The travel wheels of a rail-bound pallet crane are changed through hatches in the flat top of their housings. Each hatch needs a removable cover that keeps dropped things and most of the dirt out.

Everything counts from the wheel's middle, seen from above:
- The housing's top is flat and 160 mm wide. Its opening is a cross: 130 mm wide by 196 mm long, and 78 mm wide by 286 mm long.
- Four M6 threads are ready, 52 mm either side and 130 mm fore and aft.
- The wheel is 280 mm in diameter and 70 mm wide. Its axle lies 120 mm below the housing's top, so it stands 20 mm proud of it and turns there.

One mechanic should have it off in a minute. There are eight on every machine, 320 a year.

Because the wheel stands 20 mm above the housing, a closed cover would have to be a raised hood. A flat sheet with a close slot can do the job without a fold, and the wheel simply shows through it.

The sheet is 140 × 310 mm. It laps the opening by 5 mm at the sides and 12 mm at the ends, and stays inside the 160 mm top. The slot is 78 mm wide, 4 mm clear of each side of the wheel. It is 160 mm long; the wheel's chord at that height is 144 mm, so 8 mm stays open at each end, or 4 mm measured square to the tread. A slot of 210 mm leaves a 33 × 78 mm hole at each end: a dropped nut or a finger goes through it, and the turning wheel can draw it in. The cover needs no such gap to lift off, as the wheel's chord only gets shorter higher up.

S235 sheet 3 mm thick, laser-cut and painted, is enough for a piece that carries nothing. Four 6.6 mm holes pass M6 screws, and with those out the cover lifts straight off over the wheel.

The model, in CadQuery:

```python
"""Wheel cover."""

import cadquery as cq

CLEAR = {3: 3.2, 4: 4.5, 6: 6.6, 8: 9, 10: 11, 12: 13.5, 16: 17.5, 20: 22}
WHEEL_W = 70
WHEEL_SLOT_W = WHEEL_W + 8
WHEEL_SLOT_L = 160  # its ends stand 4 clear of the tread, measured square to it
WHEEL_COVER_W, WHEEL_COVER_L, WHEEL_COVER_T, WHEEL_COVER_SCREWS = 140, 310, 3, [(x, y) for x in (-52, 52) for y in (-130, 130)]

slot = (
    cq.Workplane("XY")
    .rect(WHEEL_SLOT_W, WHEEL_SLOT_L)
    .extrude(WHEEL_COVER_T)
    .edges("|Z")
    .fillet(8)
)

plate = (
    cq.Workplane("XY")
    .rect(WHEEL_COVER_W, WHEEL_COVER_L)
    .extrude(WHEEL_COVER_T)
    .edges("|Z")
    .fillet(8)
    .cut(slot)
)

screws = (
    cq.Workplane("XY")
    .pushPoints(WHEEL_COVER_SCREWS)
    .circle(CLEAR[6] / 2)
    .extrude(WHEEL_COVER_T)
)

result = plate.cut(screws)
```
